In the nose of a small electric aeroplane, one shelf carries the 0.9 kg flight pack and its electronics, and helps two 3 mm keels below it pass a 250 N nose-wheel landing into the main bulkhead. With x left from the centre line and y forward from that bulkhead, in mm, it enters 20.2 × 3.2 mortises in the bulkhead at x ±24 and in a front stop at (0, 270), and takes the keels' 20 mm tabs at x ±19, y 44 and 134. It holds the pack (49 wide, y 128 to 270, 20 mm straps at y 168 and 236), a backup pack (17 × 47 at (40, 142), 10 mm strap), a 15 × 28 socket standing through it at (−42, 139), the pack's leads passing at (−25, 101) and (−37, 101) and the arming plug's at (3, 92) and (3, 104), M3 board screws at x ±43.5, y 52.5 and 107.5, and small taped units out to x ±57; the pod's walls allow x ±72, narrowing to ±40 at the front stop, and 100 are needed a year.

The mortises fix the thickness at 3 mm, and everything else is holes in a flat sheet, so I laser-cut it from plywood, which is light and takes glue. Tabs at both ends and 3.2 × 20.2 slots for the keels locate the frame for gluing and give the landing load glued edges to pass through.

The outline follows the pod and what lies on it: 74 wide at the front stop, 140 where the taped units sit beside the flight pack, and 112 from there to the bulkhead.

Strap slots, 4 mm wide, stand at x ±26, close to the pack's sides at ±24.5, so the straps pull down and not outwards. The backup pack has its own pair. The socket drops into a 15.2 × 28.2 opening, and one rounded slot passes both of the pack's leads.

The board screws get 4.4 mm holes for blind nuts, so the board comes out from above. Four 24 × 32 windows save weight along the centre; they end 12 mm out, clear of the keel slots. The one at y 96 also passes the arming plug's leads.

The last 34 mm before the bulkhead have no opening, because the landing load goes in there. A 90 × 12 slot 9 to 21 mm from the bulkhead would save about 2 g, but it would bare both keels and leave only 11 mm of the shelf's 112 at each side.

CAD program (CadQuery, mm):

```python
"""Battery tray.

X runs left and Y aft, with the bulkhead's front at Y = 44, so the brief's y is 44 - Y. Z = 0 is the underside.
"""

import cadquery as cq

SIDES = (1, -1)  # left, right
PLAY = 0.1  # all round a blind nut's barrel
PLY = 3
BLIND_NUTS = {3: (9, 4.2, 2.8), 4: (12, 5.4, 5.5)}  # thread: flange, barrel, barrel's length
POWER_PLUG = (28, 15, 22)
MAIN_FORMER_Y = 44
BATTERY, BATTERY_FRONT, STRAP_Y, STRAP = (49, 142, 60), -226, (-192, -124), (20, 1.2)
BATTERY_TRAY = [(37, BATTERY_FRONT), (70, -170), (70, -130), (56, -110), (56, MAIN_FORMER_Y)]
TRAY_WINDOW, TRAY_WINDOWS_Y = (24, 32), (-158, -94, -52, -6)
TAB = 20
BATTERY_TAB_X = 24
KEEL_X = 19
KEEL_TABS_Y = (-90, 0)
POWER_BOARD_Y = -24
POWER_HOLES = [(43.5, -39.5), (43.5, 15.5)]
PACK_EYES = [(-25, -33), (-37, -33)]
PACK_SOCKET_AT = (-42, -95, -45)  # upright in the tray
BACKUP, BACKUP_AT, BACKUP_STRAP = (17, 47, 17), (40, -98), (10, 1.2)


def both_sides(half):
    """A plan outline from its left half."""
    return [*half, *[(-x, y) for x, y in reversed(half)]]


SLOT_PLAY = 0.2
POWER_POSTS = [(x, POWER_BOARD_Y + y) for x, y in both_sides(POWER_HOLES)]
NUT_HOLE = {d: sizes[1] / 2 + PLAY for d, sizes in BLIND_NUTS.items()}  # radius

(plus_x, leads_y), (minus_x, _) = PACK_EYES

windows = (
    cq.Workplane("XY")
    .pushPoints([(0, y) for y in TRAY_WINDOWS_Y])
    .rect(*TRAY_WINDOW)
    .extrude(PLY)
    .edges("|Z")
    .fillet(8)
)

tray = (
    cq.Workplane("XY")
    .polyline(both_sides(BATTERY_TRAY))
    .close()
    .extrude(PLY)
    .edges("|Z")
    .filter(lambda e: e.Center().y < 0)
    .fillet(6)
    .pushPoints([(0, BATTERY_FRONT), *[(side * BATTERY_TAB_X, MAIN_FORMER_Y) for side in SIDES]])
    .rect(TAB, 2 * PLY)
    .extrude(PLY)
    .pushPoints([(side * (BATTERY[0] / 2 + 1.5), y) for side in SIDES for y in STRAP_Y])
    .rect(4, STRAP[0] + 2)
    .cutBlind(PLY)
    .pushPoints([(BACKUP_AT[0] + side * (BACKUP[0] / 2 + 1.5), BACKUP_AT[1]) for side in SIDES])
    .rect(4, BACKUP_STRAP[0] + 2)
    .cutBlind(PLY)
    .pushPoints([(side * KEEL_X, y) for side in SIDES for y in KEEL_TABS_Y])
    .rect(PLY + SLOT_PLAY, TAB + SLOT_PLAY)
    .cutBlind(PLY)
    .cut(windows)
    .pushPoints([PACK_SOCKET_AT[:2]])
    .rect(POWER_PLUG[1] + SLOT_PLAY, POWER_PLUG[0] + SLOT_PLAY)
    .cutBlind(PLY)
    .pushPoints([((plus_x + minus_x) / 2, POWER_BOARD_Y + leads_y)])
    .slot2D(plus_x - minus_x + 7, 7)
    .cutBlind(PLY)
    .pushPoints(POWER_POSTS)
    .circle(NUT_HOLE[3])
    .cutBlind(PLY)
)

result = tray
```
